Scrap carts roll under a laser cutter on small wheels. Each has a shallow sheet-steel pan, 1910 long and 950 wide, with its floor 36 above the ground. We need the crosspiece that stiffens the pan's floor at each end, from underneath. Two lengthwise stiffeners butt against it, flush with the pan's long sides. The wheels stand 150 in from the pan's ends, so the floor overhangs them.

A cart may hold a third of a cut-up 700 kg plate, about 2300 N. Nothing else crosses under the floor, so reckon with half of that, 1150 N, for each of the two end pieces. Keep 12 mm clear of the ground for door sills and dropped scrap. Two go into each of three carts, 1200 a year in all.

Height is what's short here: 36 under the floor, less 12 of ground clearance, leaves 24. A 20 x 20 x 2 square tube in mild steel fits and leaves 16 to the ground. Its flat top welds straight to the pan, and its flat side gives the lengthwise stiffeners a face to butt against.

The tube bears the load even without help from the pan. Taken as 1150 N spread over the 950 of width, with the wheels 760 apart, the moment at the middle is 575 x (380 - 237.5), or about 82,000 N mm. On a section modulus of about 690 mm³ that is 119 MPa, half of the 235 at which mild steel yields. The pan's floor and its upturned end take a share of that. The wall is there for welding and for knocks too.

The piece is sawn square at 950, the full width of the pan. There are no holes or mitres, so it needs one saw stop and no further work.

The model, in FreeCAD:

```python
"""Cart end."""

import FreeCAD as App
import Part
from FreeCAD import Vector

CART_HALF = 475
CART_TUBE = (20, 20, 2)


def bar(w, h, length, radius):
    """A bar along y with rounded long edges, centred on the y axis."""
    box = Part.makeBox(w, length, h, Vector(-w / 2, 0, -h / 2))
    long_edges = [e for e in box.Edges if abs(e.tangentAt(e.FirstParameter).y) > 0.99]
    return box.makeFillet(radius, long_edges)


def tube(section, length):
    w, h, wall = section
    radius = 2 * wall
    outer = bar(w, h, length, radius)
    inner = bar(w - 2 * wall, h - 2 * wall, length, radius - wall)
    return outer.cut(inner)


section = CART_TUBE
length = 2 * CART_HALF

result = tube(section, length)
Part.show(result)
```
